When a sweeper's side brush meets a kerb, the plate that carries the brush and its motor swings 23 degrees aside about this upright pin. Heights are from the plate's lower face: the pin is fixed in a 16.1 mm hole in the 6 mm steel plate, must not stand out below it, and turns in two flanged plastic bushes of 16.05 mm bore, which reach from 6 to 22 mm and from 38 to 54 mm. A 26 mm washer under an M6 x 12 screw keeps it from dropping out, with about 0.1 mm of end float. The swinging parts weigh 7 kg, centred 160 mm from the pin, and see shocks of 3 g in rain and grit; 600 pins a year.

Bending where the pin leaves the plate sets its diameter. 7 kg at 3 g is 206 N, and at 160 mm that makes 33 N m. On a 15.95 mm pin this gives 33,000 / 398 = 83 MPa. S355 carries that with a factor of four and still welds to the plate.

The pin is a plain turned cylinder. It needs no shoulder, since the plate's upper face bears on the lower bush's flange. The diameter leaves 0.1 mm of running clearance in the bushes. Paint about 0.06 mm thick would fill it, and on the plate under the lower bush's flange it would take more than half of the end float. So the pin above the plate and a 30 mm circle of the plate's upper face round it are masked when the two are painted, and greased against rust.

Its length is 54.1 mm, just over the 54 mm stack. The washer therefore clamps on the pin's end and leaves the bushes 0.1 mm free.

The upper end is tapped M6, 16 mm deep. The screw enters about 10 mm past its washer, so it can't bottom. A 0.5 mm chamfer there helps the pin into the bushes.

The weld that holds the pin sets the shape of its lower end. The lower bush's flange leaves no room for a weld above the plate, and below it a 0.5 mm chamfer, filled flush, would give one only 0.5 mm deep. Round the pin, whose circle encloses 200 mm2, that would make 33,000 / (200 x 0.5) = 330 MPa in shear, where about 200 MPa is the limit. So the lower chamfer is 4 mm at 45 degrees, filled with weld and ground flush. Even if 2 mm at the root doesn't fuse, the weld still holds the pin where the chamfer has narrowed it to 12 mm. That circle encloses 113 mm2, and the stress is then 33,000 / (113 x 2) = 146 MPa. The pin itself bends there at 33,000 / 170 = 194 MPa, which S355 carries with a factor of 1.8. Only 2 mm of the full diameter is left in the hole, so a jig holds the pin square while it is welded.

CAD program (FreeCAD, mm):

```python
"""Knuckle pin."""

import FreeCAD as App
import Part
from FreeCAD import Vector

THIN = 2
ARM_Z = 206
SWING_Z = 198
KNUCKLE_D = 16
KNUCKLE_H = 44
END_THREAD = (6, 16)
WELD = 4  # the lower chamfer, filled with weld and ground flush

KNUCKLE_L = ARM_Z + KNUCKLE_H + THIN + 0.1 - SWING_Z

# masked above the plate when that is painted, and greased
d = KNUCKLE_D - 0.05
edge = 0.5
pin = Part.makeCylinder(d / 2, KNUCKLE_L)
pin = pin.makeChamfer(edge, [e for e in pin.Edges if e.CenterOfMass.z > KNUCKLE_L - 0.01])
pin = pin.makeChamfer(WELD, [e for e in pin.Edges if e.CenterOfMass.z < 0.01])
pin = pin.cut(Part.makeCylinder(END_THREAD[0] / 2, END_THREAD[1], Vector(0, 0, KNUCKLE_L - END_THREAD[1])))

result = pin
Part.show(result)
```
